Two of these side members tie the receiver of a foam dart blaster to its front block, and a sliding carriage runs along them for 67.5 mm. Measured forward from an M5 screw into the receiver, two 3 mm countersunk-head screws hold the block at 335 and 357 mm; the fore-end passes over those two with only 0.3 mm to spare, so nothing may stand proud there. The carriage's slots are 13.3 mm high and 3.8 mm deep, and the room runs from 9 mm behind the M5 screw to 366 mm ahead of it. Each member is pulled with up to 330 N when the lever is snatched against its stop. The whole blaster should stay light, and 400 are needed a year.

The slots suit a stock flat of 12.7 × 3.18 mm, which leaves 0.3 mm of play above and below and needs no machining on its sliding faces. I take aluminium 6061-T6: at 373 mm long a bar weighs about 41 g, where steel would weigh nearly three times as much.

Strength doesn't decide it. The weakest section is at the 5.5 mm hole for the M5 screw, where 330 N on 7.2 × 3.18 mm is only 14 MPa.

The two front holes are 3.4 mm with 90 degree countersinks of 6.2 mm, so that the screw heads sink in and the fore-end can slide over them. All three holes are drilled from the same face. Each bar is therefore sawn to length, then drilled and countersunk in one set-up, and the same piece serves left and right.

The model, in CadQuery:

```python
"""Bar."""

import cadquery as cq

BAR_W = 12.7
BAR_T = 3.18
BAR_FROM = -8.5
BAR_TO = 364.5
BAR_HOLE = 5.5
BAR_SCREWS_X, BAR_SCREW_HOLE, BAR_SINK = (335, 357), 3.4, 6.2

result = (
    cq.Workplane("XY")
    .box(BAR_TO - BAR_FROM, BAR_W, BAR_T, centered=(False, True, False))
    .translate((BAR_FROM, 0, 0))
    .faces(">Z")
    .workplane(origin=(0, 0, BAR_T))
    .hole(BAR_HOLE)
    .pushPoints([(x, 0) for x in BAR_SCREWS_X])
    .cskHole(BAR_SCREW_HOLE, BAR_SINK, 90)
)
```
